In a printing machine a worm gearbox with a hollow hub drives a toothed belt that moves the carriage to and fro. A shaft must carry the belt pulley below the gearbox.

Heights in mm from the middle of the gearbox; the shaft stands upright.
- Hub: from -39 to 39, bore 18, for a 6 x 6 key.
- Pulley: its middle is at -61.2. It is 24 wide, with bore 22, a 6 mm keyway and an M6 set screw opposite the key.
- The arm's bed is at -74.6 and a sheet guard at 43.8. Nothing may touch them.
- The shaft goes in from below and must be removable.
- Belt: 460 N in steady work, 690 N when starting, at a radius of 23.9. Each run is preloaded to 345 N, so the shaft is pulled sideways by 690 N.
- The direction changes with every stroke.
- 200 machines a year, one shaft in each.

The difference between the two bores locates the shaft. Its lower part is 21.98 mm for the pulley, its upper part 17.98 mm for the hub, and the step bears against the hub's lower end. A circlip in a 17 mm groove above the hub holds it the other way and lets it out again.

The length is tight at both ends. The shaft stops level with the pulley's underside, 1.4 mm above the bed, and ends 0.8 mm under the guard.

Keys carry the torque, in keyways 63 mm long for the hub and 20 mm for the pulley. A small flat takes the set screw, which keeps the pulley from dropping off.

The weakest section is the lower end of the hub's keyway. If the hub gave no support there, bending would be 690 N x 29.7 mm / 448 mm³ = 46 N/mm², and with 16 N/mm² of torsion about 54 in all. C45 has ample reserve for the reversing load.

It is turned from each end, milled for keyways and flat, and blackened.

The model, in CadQuery:

```python
"""Pulley shaft. From the middle of the gearbox."""

import cadquery as cq

INCH = 25.4
PLATE_10 = 9.53
PLAY = 0.1
WORM_40 = dict(centres=40, worm=22, low=50, high=71.5, length=100, hub=78, face=36.5, bore=18, key=(6, 6, 3.5), spigot=60, circle=75, thread=6, flange=70)
ARM_LOW = 67
ARM_TOP = ARM_LOW + 1.875 * INCH
BELT_Z = 99.5
PULLEY_W = 24
PULLEY_SEAT = 22
PULLEY_KEY_L = 20
CIRCLIP_GROOVE = 17
CIRCLIP_T = 1.2


def turned(*profile):
    """Revolves a profile of (diameter, z) about z."""
    points = [(diameter / 2, z) for diameter, z in profile]
    return cq.Workplane("XZ").polyline(points).close().revolve(360, (0, 0, 0), (0, 1, 0))


width, _, depth = WORM_40["key"]
bore, hub = WORM_40["bore"], WORM_40["hub"] / 2
belt = BELT_Z - ARM_TOP - PLATE_10 - WORM_40["face"]
d, seat, low = bore - 0.02, PULLEY_SEAT - 0.02, belt - PULLEY_W / 2

shaft = turned((0, low), (seat - 1, low), (seat, low + 0.5), (seat, -hub), (d, -hub), (d, hub),
               (CIRCLIP_GROOVE, hub), (CIRCLIP_GROOVE, hub + CIRCLIP_T + PLAY), (d, hub + CIRCLIP_T + PLAY), (d, hub + 3.5), (d - 1, hub + 4), (0, hub + 4))

# keyed shaft 18
keyway = cq.Workplane("XZ", origin=(0, depth - bore / 2, 0)).slot2D(63, width, 90).extrude(bore)
shaft = shaft.cut(keyway)

# keyed shaft 22
pulley_keyway = cq.Workplane("XZ", origin=(0, depth - PULLEY_SEAT / 2, belt)).slot2D(PULLEY_KEY_L, width, 90).extrude(seat)
shaft = shaft.cut(pulley_keyway)

# the set screw stands in this flat and keeps the pulley on
flat = cq.Workplane("XY", origin=(0, PULLEY_SEAT / 2 - 1, belt)).box(2 * seat, seat, 10, centered=(True, False, True))
shaft = shaft.cut(flat)

result = shaft
```
